This cover closes the left side of a line marking robot. Coordinates: x rearward from mid-length, y left from the centreline, z above the road.
- End covers: inner faces at x ±898; side line from y 420, z 180 to y 373, z 475. The front one laps over ahead of x −580, where its top stays at z 475 as far as x −720, then falls to z 405 at x −899.5. The rear one laps over behind x 785, where its top falls from z 448 to z 420 at x 900; its corner is bevelled, from the side line at x 874 to 9 mm inside it at x 900.
- Inner shelf: z 473.5, from y 270; M6 nuts at y 305, x −550 and 495. Behind x 545 the top line falls to z 448 at x 785.
- Lower nuts: M6, y 404, z 181.5, x −830, −380, 150, 820
- Spacers, 14 mm: on the shelf at y 305, x −480, −225, 30, 252; they stay when the cover slides off sideways
- Castor tyre: reaches y 407 at z 180, between x −732 and −468
- Charging socket: 36 mm barrel, M5 62 apart, x 690, y 325
- Earthing clamp: M5 50 apart, x 150, z 200
- One-person lift; rain; 40 yearly

At this volume a folded sheet beats anything that needs a mould. I use 1.5 mm DC01, which folds cleanly and takes white powder coat. About 0.7 m² of it weighs 8 kg, so one person can lift it off.

The face follows the end covers' line. Its long edges would flap, so the top folds in to y 270 as a ledge on the shelf, and the bottom folds in 26 mm as a hem for the lower screws. The ledge is cut in two at x 545, because one fold can't follow a line that changes slope.

The hem would reach y 394, where the castor's tyre can touch it. It is left out from x −775 to −425. The spacers stay behind, so the ledge has four 18 mm slots open toward the middle.

Clinch nuts take the socket and clamp, with a 37 mm hole for the barrel. A narrow fold at the rear forms the bevelled corner.

CAD program (CadQuery, mm):

```python
"""Left panel. Here y points right, so the brief's y values are negative."""

import math
import cadquery as cq

SIDES = (-1, 1)
SKIRT_Y, SKIRT_Z = 420, 180  # lower edge of the side panels
LEAN = 9  # the sides lean inward
LEDGE_Z = 475
SKIN = 1.5  # this panel, the front end cover and the inner shelf
TAIL_T = 2  # rear end cover
SEAM = 1  # gap between two covers
NOSE_Z, BROW_X = 405, -720  # the front slopes from NOSE_Z up to the ledge at BROW_X
DROP_X = 545  # the ledge falls from here to the rear end cover
TAIL_X, TAIL_Z, STERN_Z = 785, 448, 420  # front and rear edge of the rear end cover's top
CORNER_X, CORNER_IN = 874, 11  # bevelled rear corner
HEM = 26  # lower flange of the side panels
HEM_SPANS = ((-890, -775), (-425, 855))  # left out where the castors swing
RAIL_W = 40
RAIL_Y = 250
RAIL_END = 890
RAIL_OUT = RAIL_Y + RAIL_W / 2
PLATE_T = 8  # plate between a chassis rail's end and the end cover
NOSE_X, STERN_X = -(RAIL_END + PLATE_T + SKIN), RAIL_END + PLATE_T + TAIL_T
LEDGE_SCREW_Y = 305
STAY_X = (-830, -380, 150, 820)
HEM_SCREW_Y = 404
DECK_X = -580
CASE_PORT_X = (-480, -225, 30, 252)
CHARGE_AT, EARTH_AT = (690, -325), (150, 200)
LEFT_SCREW_X, REAR_SCREW_X = -550, 495
FITTING_PITCH = {"charge": 62, "earth": 50}  # between the two screws of each
CLEAR = {3: 3.4, 4: 4.5, 5: 5.5, 6: 6.6, 8: 9, 10: 11}
CLINCH = {4: (5.4, 7.9, 2), 5: (6.4, 8.7, 2), 6: (8.7, 11, 4)}  # shank, body, height


def tan(degrees):
    return math.tan(math.radians(degrees))


def flank(z):
    """Half the body's width at a height."""
    return SKIRT_Y - (z - SKIRT_Z) * tan(LEAN)


def crest(x):
    """Height of the body's top edge."""
    line = [(NOSE_X, NOSE_Z), (BROW_X, LEDGE_Z), (DROP_X, LEDGE_Z), (TAIL_X, TAIL_Z), (STERN_X, STERN_Z)]
    (x0, z0), (x1, z1) = next(pair for pair in zip(line, line[1:]) if x <= pair[1][0])
    return z0 + (z1 - z0) * (x - x0) / (x1 - x0)


def skin(x, z):
    """A point on the outside of the panel."""
    return (x, -flank(z), z)


def on_top(x, y):
    """A place on the body's top face."""
    slope = crest(x + 1) - crest(x)
    return cq.Plane((x, y, crest(x)), (1, 0, slope), (-slope, 0, 1))


def on_side(x, z):
    """A place on the side panel."""
    return cq.Plane(skin(x, z), (1, 0, 0), (0, -1, tan(LEAN)))


def pair(place, fitting):
    """Where a fitting's two screws go."""
    return [place.toWorldCoords((side * FITTING_PITCH[fitting] / 2, 0, 0)) for side in SIDES]


SEATS = {"charge": on_top(*CHARGE_AT), "earth": on_side(*EARTH_AT)}


def flat_on(plane, corners):
    return [plane.toLocalCoords(cq.Vector(corner)).toTuple()[:2] for corner in corners]


def middle(corners):
    return sum(map(cq.Vector, corners), cq.Vector()) * (1 / len(corners))


def web(corners, inward):
    """The face that stays flat on the brake."""
    plane = cq.Plane(middle(corners), (1, 0, 0), inward)
    return cq.Workplane(plane).polyline(flat_on(plane, corners)).close().extrude(SKIN), plane


def flange(body, parent, corners, relief=False):
    """Folds a face inward from its parent along its first two corners. relief: a notch beside each end."""
    a, b, c = map(cq.Vector, corners[:3])
    along, width = (b - a).normalized(), (b - a).Length
    if parent.zDir.cross(along).dot(a - parent.origin) < 0:
        a, along = b, along * -1
    edge = cq.Plane(a, along, parent.zDir)
    angle = math.atan2((c - a).dot(edge.zDir), (c - a).dot(edge.yDir))
    centre = 2 * SKIN
    setback = centre * math.tan(angle / 2)

    if relief:
        deep = setback + SKIN / 2
        notches = [(0, width, setback), (-SKIN, 0, deep), (width, width + SKIN, deep)]
    else:
        notches = [(-setback, width + setback, setback)]
    for x0, x1, deep in notches:
        notch = cq.Workplane(edge).moveTo(x0, -deep).rect(x1 - x0, deep + 0.5, centered=False).extrude(SKIN)
        body = body.cut(notch)

    bend = (
        cq.Workplane(cq.Plane(a - edge.yDir * setback, along, edge.yDir * -1))
        .rect(width, SKIN, centered=False)
        .revolve(math.degrees(angle), (0, centre), (1, centre))
    )
    face = cq.Plane(a, along, edge.zDir * math.cos(angle) - edge.yDir * math.sin(angle))
    plate = (
        cq.Workplane(face)
        .polyline(flat_on(face, corners))
        .close()
        .extrude(SKIN)
        .cut(cq.Workplane(face).rect(4 * width, 2 * setback).extrude(SKIN))
    )
    return body.union(bend).union(plate), face


def punch(body, plane, points, d):
    """Round holes through one face, at points that lie on it."""
    tools = (
        cq.Workplane(plane)
        .workplane(offset=-0.1)
        .pushPoints(flat_on(plane, points))
        .circle(d / 2)
        .extrude(SKIN + 0.2)
    )
    return body.cut(tools)


def top_corners(x0, x1):
    return [skin(x0, crest(x0)), skin(x1, crest(x1)), (x1, -RAIL_OUT, crest(x1)), (x0, -RAIL_OUT, crest(x0))]


front, rear, under = NOSE_X + SKIN + SEAM, TAIL_X - SEAM, TAIL_T + SEAM
outline = [
    (front, SKIRT_Z),
    (CORNER_X, SKIRT_Z),
    (CORNER_X, crest(CORNER_X) - 4),
    (rear, TAIL_Z - 4),
    (rear, crest(rear)),
    (DROP_X, LEDGE_Z),
    (DECK_X, LEDGE_Z),
    (DECK_X, LEDGE_Z - under),
    (BROW_X, LEDGE_Z - under),
    (front, crest(front) - under),
]
panel, face = web([skin(*corner) for corner in outline], (0, 1, -tan(LEAN)))

panel, ledge = flange(panel, face, top_corners(DECK_X, DROP_X - 2 * SEAM))
panel, falling = flange(panel, face, top_corners(DROP_X + SEAM, rear))
panel = punch(panel, ledge, [(x, -LEDGE_SCREW_Y, LEDGE_Z) for x in (LEFT_SCREW_X, REAR_SCREW_X)], CLEAR[6] + 0.4)

for x0, x1 in HEM_SPANS:
    inner = -(SKIRT_Y - HEM)
    corners = [skin(x0, SKIRT_Z), skin(x1, SKIRT_Z), (x1, inner, SKIRT_Z), (x0, inner, SKIRT_Z)]
    panel, hem = flange(panel, face, corners, relief=True)
    panel = punch(panel, hem, [(x, -HEM_SCREW_Y, SKIRT_Z) for x in STAY_X if x0 < x < x1], CLEAR[6] + 0.4)

end, top = STERN_X - TAIL_T - SEAM, crest(CORNER_X) - 4
corners = [
    skin(CORNER_X, SKIRT_Z),
    skin(CORNER_X, top),
    (end, -(flank(top - 6) - CORNER_IN), top - 6),
    (end, -(SKIRT_Y - CORNER_IN), SKIRT_Z),
]
panel, _ = flange(panel, face, corners)

# open inward, round the spacers
panel = punch(panel, ledge, [(x, -LEDGE_SCREW_Y, LEDGE_Z) for x in CASE_PORT_X], 18)
panel = panel.cut(
    cq.Workplane("XY", origin=(0, -(LEDGE_SCREW_Y + RAIL_OUT) / 2, LEDGE_Z - SKIN))
    .pushPoints([(x, 0) for x in CASE_PORT_X])
    .rect(18, LEDGE_SCREW_Y - RAIL_OUT)
    .extrude(SKIN)
)

panel = punch(panel, face, pair(SEATS["earth"], "earth"), CLINCH[5][0])
panel = punch(panel, falling, pair(SEATS["charge"], "charge"), CLINCH[5][0])
panel = punch(panel, falling, [SEATS["charge"].origin], 37)

result = panel
```
